A drone's landing leg ends in this joint between a carbon skid, 14 mm outside and 436 mm long, and a carbon strut, 20 mm outside and 18 mm inside, its end's edges eased by 0.3 mm, that stands square on the skid's middle. From the skid's axis the strut's end is 13 mm up; the strut has a 3 mm pin hole 15 mm above its end, and the skid has one at mid-length, both on the same side. We build 40 a year for use on hard tracks, where a level landing pushes up with 290 N and a tipped one with 110 N at the very end of the skid, 218 mm from the middle.

The tipped landing governs: 110 N x 218 mm = 24 N m through the joint. Screwed clamps would be bulky this close to the ground, so both tubes are bonded and pinned.

The skid runs through a closed sleeve 44 mm long and 17 mm outside. It turns the 24 N m into a pair of forces of about 0.8 kN, some 29 mm apart. The bore is 14.2 mm, for 0.1 mm of epoxy all round. A 3 mm port opposite the skid's pin hole lets the epoxy be injected once the skid is in place, so it isn't wiped off on the way.

The strut fits over a spigot 17.8 mm in diameter and 30 mm long, against a shoulder of its own diameter. Bored out to 14 mm, the spigot has a section modulus of 342 mm³ and sees a nominal 70 MPa at its root, which has a 0.5 mm radius. A tapered neck joins spigot and sleeve. It is milled from 6061, with the sleeve reamed.

The model, in build123d:

```python
"""Skid tee. The skid passes through its closed sleeve (along x) and the strut stands on its hollow spigot (along z). The skid goes in dry and is pinned;
epoxy is injected at the port opposite the pin until it shows all round at both ends. Spigot and strut are coated with epoxy, twisted together and pinned while wet."""

import math
from build123d import *

UP = (Align.CENTER, Align.CENTER, Align.MIN)
DOWN = (Align.CENTER, Align.CENTER, Align.MAX)
TUBE_D = 20
LEG_WALL = 1
PIN_D = 3
LEAD_IN = 0.5
SKID_D = 14
TEE_L, TEE_D, TEE_FLANK, TEE_NECK_Z, TEE_SHOULDER = 44, 17, 10, 9, 13  # TEE_FLANK is an angle
TEE_SPIGOT_L, TEE_HOLLOW_D, TEE_HOLLOW_L, TEE_ROOT_R, GLUE_GAP = 30, 14, 31, 0.5, 0.1
TEE_SPIGOT_D, TEE_BORE = TUBE_D - 2 * (LEG_WALL + GLUE_GAP), SKID_D + 2 * GLUE_GAP
TEE_PIN_Z = TEE_SHOULDER + TEE_SPIGOT_L / 2
GLUE_PORT_D = 3  # through the sleeve only, so that it ends in the bond line


def polar(r, angle, across=0):
    c, s = math.cos(math.radians(angle)), math.sin(math.radians(angle))
    return (r * c - across * s, r * s + across * c)


side, low = polar(TEE_D / 2, -TEE_FLANK)
wide, top = side + (TEE_NECK_Z - low) * math.tan(math.radians(TEE_FLANK)), TEE_SHOULDER + TEE_SPIGOT_L
with BuildPart() as tee:
    with BuildSketch(Plane.XZ) as stem:
        Polygon((0, TEE_NECK_Z), (TUBE_D / 2, TEE_NECK_Z), (TUBE_D / 2, TEE_SHOULDER), (TEE_SPIGOT_D / 2, TEE_SHOULDER), (TEE_SPIGOT_D / 2, top - LEAD_IN), (TEE_SPIGOT_D / 2 - LEAD_IN, top),
                (TEE_HOLLOW_D / 2, top), (TEE_HOLLOW_D / 2, top - TEE_HOLLOW_L), (0, top - TEE_HOLLOW_L), align=None)
        fillet(stem.vertices().sort_by_distance((TEE_SPIGOT_D / 2, TEE_SHOULDER))[0], TEE_ROOT_R)
    revolve(axis=Axis.Z)
    with BuildSketch(Plane.YZ):
        Polygon((-side, low), (side, low), (wide, TEE_NECK_Z), (-wide, TEE_NECK_Z), align=None)
    extrude(amount=TUBE_D / 2, both=True)
    with Locations(Plane.YZ):
        Cylinder(TEE_D / 2, TEE_L)
        Hole(TEE_BORE / 2)
    for end in (0, -1):
        chamfer(tee.edges().group_by(Axis.X)[end].sort_by(SortBy.RADIUS)[0], LEAD_IN)
    with Locations(Plane.XZ):
        with Locations((0, 0), (0, TEE_PIN_Z)):
            Cylinder(PIN_D / 2, TUBE_D, align=UP, mode=Mode.SUBTRACT)
        Cylinder(GLUE_PORT_D / 2, TUBE_D, align=DOWN, mode=Mode.SUBTRACT)

result = tee.part
```
